Please design the diagonal ribs that brace a vertical post on its base plate, under the slewing column of a pile driver. Measure from the post's axis and the plate's top face.

The post's collar is 115 mm in diameter and 58 mm high; its top is a shoulder with a fillet, where bending is greatest. The plate is 748 mm across the machine and 420 mm along it. Each rib runs outward at 26° to the crosswise line, and two others lie on that line. The column turns 61 mm above the plate. The collar on its slew lever's pin hangs lower: it is 45 mm in diameter, 172 mm from the axis, and sweeps over one of the four ribs 53 mm above the plate.

The post tips with up to 21.3 kNm. Plate and channel beneath can carry that as a couple; the ribs stiffen the joint and keep the plate flat. Expect weather and mud. Four a machine, 160 a year.

The rib should be as tall as the column allows at the post and can fall away toward the tub's side, where there is less to carry. It is 56 mm high near the post, 5 mm under the turning column, and 25 mm high at its outer end. The pin's collar reaches in to 150 mm from the axis, where the rib has fallen to 49 mm; that leaves just under 4 mm, the least gap, so the top must not be kept level.

It runs from the collar's face, 57.5 mm from the axis, to 412 mm. At 26° that end lies 370 mm off the centreline, 4 mm short of the plate's edge, so the load goes into the side plate below.

The upper inner corner is cut off by 20 x 20 mm. The weld on the collar then ends 36 mm up, 22 mm below the shoulder, and its heat and notch stay away from the most stressed place.

The material is 8 mm S355, laser-cut with straight edges only, and fillet-welded on both sides.

The model, in CadQuery:

```python
"""Long gusset, lying flat: x outward from the post's axis, y up from the plate's top face; the post's axis passes its mid-thickness, z = 4."""

import math
import cadquery as cq

TUB_HALF = 374
GUSSET_T, GUSSET_HIGH, GUSSET_LOW, GUSSET_FAN = 8, 56, 25, 26
GUSSET_SNIPE = 20  # keeps the welds away from the post's shoulder
POST_COLLAR = 115

angle = GUSSET_FAN

end = round((TUB_HALF - 4) / math.cos(math.radians(angle)))
result = (
    cq.Workplane("XY")
    .polyline([
        (POST_COLLAR / 2, 0),
        (end, 0),
        (end, GUSSET_LOW),
        (POST_COLLAR / 2 + GUSSET_SNIPE, GUSSET_HIGH),
        (POST_COLLAR / 2, GUSSET_HIGH - GUSSET_SNIPE),
    ])
    .close()
    .extrude(GUSSET_T)
)
```
